Joins one leg of a removable landing frame to the underside of a drone's 3 mm floor plate. The frame's four legs are welded together through its rails, and two lean to each side. Take the datum where the leg's axis meets that underside, with x outboard: the leg, a painted 20 × 1.2 mm aluminium tube, runs down and outboard at 20° from the vertical, its end lies 16.5 mm from the datum along its axis, and a 5.5 mm cross hole passes through it along y, 22 mm from that end; the floor has 5.5 mm holes at x = −18 and +28. A hard landing pushes 295 N up the leg, dirt and rain reach the joint, and the shop needs 160 a year.

The frame has to come off with hand tools, but its legs must not hammer on their bolts. Legs that lean opposite ways cannot be drawn from sockets that stay on the floor, so the frame comes down with its four sockets once their eight floor screws are out; each socket then slides off its leg when the cross bolt is out. I bore the socket to 20.1 mm, 42 mm deep, and let the leg's end stand on the step where the bore narrows to 16 mm. The landing load goes through that step at about 4 MPa (295 N on 71 mm² of tube), and the M5 cross bolt only keeps the leg in. The narrower bore runs on for 9 mm to save weight. The top 42 mm of the leg must stay free of paint: a coat of 0.05 mm would take up all the play in the bore.

Seen from the side, the part is one outline: a flange 62 × 11 mm and a 28 mm wide barrel at 20°. It is therefore milled from 30 mm plate of 6061-T6, faced to 26 mm, then bored at a tilt in soft jaws. At least 2.9 mm of wall remains round the leg.

Two M5 threads in the flange take screws from above the floor, so no nuts are needed below. Radii of 6.5 mm join flange and barrel and suit an ordinary cutter. Tumbling and anodising finish it.

The part in CadQuery (millimetres):

```python
"""Leg socket. The origin is where the leg's axis meets the floor."""

import math
import cadquery as cq

CLEAR = {3: 3.4, 4: 4.5, 5: 5.5, 6: 6.6}
LEAD = 0.5
SKID_Z = 18
LEG_LEAN = 20
LEG_L = 505
LEG_BOLT = 22  # cross bolt below the leg's top
SOCKET_W, SOCKET_T, SOCKET_DEPTH, SOCKET_BORE, SOCKET_HOLLOW = 28, 26, 42, 20.1, (16, 9)
SOCKET_FLANGE, SOCKET_SCREWS = (-26, 36, 11), (-18, 28)  # from, to and height; along x from the leg's axis
FLOOR_Z = 508
CASE_FILLET = 6.5


def sin(degrees):
    return math.sin(math.radians(degrees))


def cos(degrees):
    return math.cos(math.radians(degrees))


LEG_DOWN = cq.Vector(sin(LEG_LEAN), 0, -cos(LEG_LEAN))
LEG_TOP = (FLOOR_Z - SKID_Z) / cos(LEG_LEAN) - LEG_L  # the leg ends this far short of the floor
SOCKET_MOUTH = LEG_DOWN * (LEG_TOP + SOCKET_DEPTH)
SOCKET_BOLT = LEG_DOWN * (LEG_TOP + LEG_BOLT)

start, end, high = SOCKET_FLANGE
mouth = cq.Plane(origin=SOCKET_MOUTH, xDir=(0, 1, 0), normal=LEG_DOWN)

flange = cq.Workplane("XY").center((start + end) / 2, 0).rect(end - start, SOCKET_T).extrude(-high)
leg = cq.Workplane(mouth).rect(SOCKET_T, SOCKET_W).extrude(-(SOCKET_DEPTH + LEG_TOP - high / 2))

# a radius in each inside corner
socket = (
    flange.union(leg)
    .edges("|Y")
    .edges(cq.selectors.BoxSelector((start + 1, -1, -high - 0.5), (end - 1, 1, -high + 0.5)))
    .fillet(CASE_FILLET)
)

# the leg's bore, with the hollow beyond it and a chamfer at its mouth
socket = (
    socket.copyWorkplane(cq.Workplane(mouth))
    .pushPoints([(0, 0)])
    .cboreHole(SOCKET_HOLLOW[0], SOCKET_BORE, SOCKET_DEPTH, SOCKET_DEPTH + SOCKET_HOLLOW[1])
    .edges(cq.selectors.NearestToPointSelector(SOCKET_MOUTH.toTuple()))
    .chamfer(LEAD)
)

# cross bolt and flange screws
socket = (
    socket.copyWorkplane(cq.Workplane("XZ", origin=(SOCKET_BOLT.x, -SOCKET_T / 2, SOCKET_BOLT.z)))
    .pushPoints([(0, 0)])
    .hole(CLEAR[5], SOCKET_T)
    .copyWorkplane(cq.Workplane("XY"))
    .pushPoints([(x, 0) for x in SOCKET_SCREWS])
    .hole(5, high + CASE_FILLET)
)

result = socket
```
